Base for the switchgear in a cart's sealed control box. It is wired outside and lowered in through an opening of 392 × 294 mm on to the box's steel floor. Positions in mm from its middle:

- Two motor controllers, which shed their heat through their bases: centres (±130, −58), M5 screws on 104 × 154.
- Other units, each with two M5 screws in line along x: (0, −91) ±43; (0, 0) ±58; (0, −43) ±36; (128, 52) ±53; (128, 109) ±53; (19, 87) ±30. Their feet are 4 thick, the screws 12 long.
- Circuit board on six M3 spacers: x −182, −108, −34; y 64 and 116.
- Two M5 studs stand up from the floor at (−16, ±132).
- Four M8 × 16 screws come up through 6 mm of steel at (±55, ±132), and hold box and plate to the cart.
- The back of every screw is out of reach.
- 60 a year.

Heat has to spread from two controllers into the floor, and every screw needs its thread in the plate, since no nut can be held below. Both point to a thick aluminium plate. 5052-H32 conducts heat more than twice as well as steel, and the plate weighs only 3 kg.

It measures 384 × 288 mm, so it passes the opening with 4 and 3 mm to spare on each side. The thickness is 10 mm: the M8 screws reach 16 − 6 = 10 mm into it and use all of it, and the M5 screws have 8 mm of thread in the softer metal.

The outline, with 6 mm corners, is laser-cut. Then 4 M8, 20 M5 and 6 M3 threads are drilled and tapped right through, which leaves no blind holes to clear of chips. Two 5.5 mm holes drop over the studs, whose nuts hold the plate while the box is out of the cart.

The part in CadQuery (millimetres):

```python
"""Mounting plate. Carries the switchgear and leads the controllers' heat into the box's floor."""

import cadquery as cq

BOX_BOLTS, BOX_STUDS = [(x, y) for x in (-55, 55) for y in (-132, 132)], [(-16, -132), (-16, 132)]
MOUNT = (384, 288, 10)
CONTROLLER_AT = ((130, -58), (-130, -58))
CONTROLLER_PITCH = (104, 154)
CONTACTOR = (70, 56, 64)
CONTACTOR_AT = (0, -91)
SAFETY, SAFETY_AT = (100, 45, 70), (0, 0)
RESISTOR, RESISTOR_AT = (56, 26, 16), (0, -43)
FUSE, FUSE_AT = (90, 34, 34), (128, 52)
CONVERTER, CONVERTER_AT = (90, 64, 32), (128, 109)
RECEIVER = (44, 90, 32)
RECEIVER_AT = (19, 87)
EAR = (16, 4)
BOARD_AT = (-108, 90)
BOARD_HOLES = [(x, y) for x in (-74, 0, 74) for y in (-26, 26)]
CLEAR = {3: 3.4, 4: 4.5, 5: 5.5, 6: 6.6, 8: 9, 10: 11, 12: 13.5, 14: 16, 16: 17.5, 20: 22}


def corners(pitch, centre=(0, 0)):
    """The four corners of a rectangle."""
    return [(centre[0] + i * pitch[0] / 2, centre[1] + j * pitch[1] / 2) for i in (-1, 1) for j in (-1, 1)]


def ears(size, centre=(0, 0)):
    """The two screw holes of a small unit, one in the ear at each end."""
    return [(centre[0] + i * (size[0] + EAR[0]) / 2, centre[1]) for i in (-1, 1)]


CONTROLLER_SCREWS = [p for at in CONTROLLER_AT for p in corners(CONTROLLER_PITCH, at)]
UNIT_SCREWS = [*ears(CONTACTOR, CONTACTOR_AT), *ears(SAFETY, SAFETY_AT), *ears(RESISTOR, RESISTOR_AT), *ears(FUSE, FUSE_AT), *ears(CONVERTER, CONVERTER_AT), *ears(RECEIVER, RECEIVER_AT)]
SPACERS = [(BOARD_AT[0] + x, BOARD_AT[1] + y) for x, y in BOARD_HOLES]
MOUNT_THREADS = {8: BOX_BOLTS, 5: CONTROLLER_SCREWS + UNIT_SCREWS, 3: SPACERS}

plate = (
    cq.Workplane("XY")
    .box(*MOUNT, centered=(True, True, False))
    .edges("|Z")
    .fillet(6)
    .faces(">Z")
    .workplane(origin=(0, 0, 0))
    .tag("top")
)
for thread, points in MOUNT_THREADS.items():
    plate = plate.workplaneFromTagged("top").pushPoints(points).hole(thread)
plate = plate.workplaneFromTagged("top").pushPoints(BOX_STUDS).hole(CLEAR[5])

result = plate
```
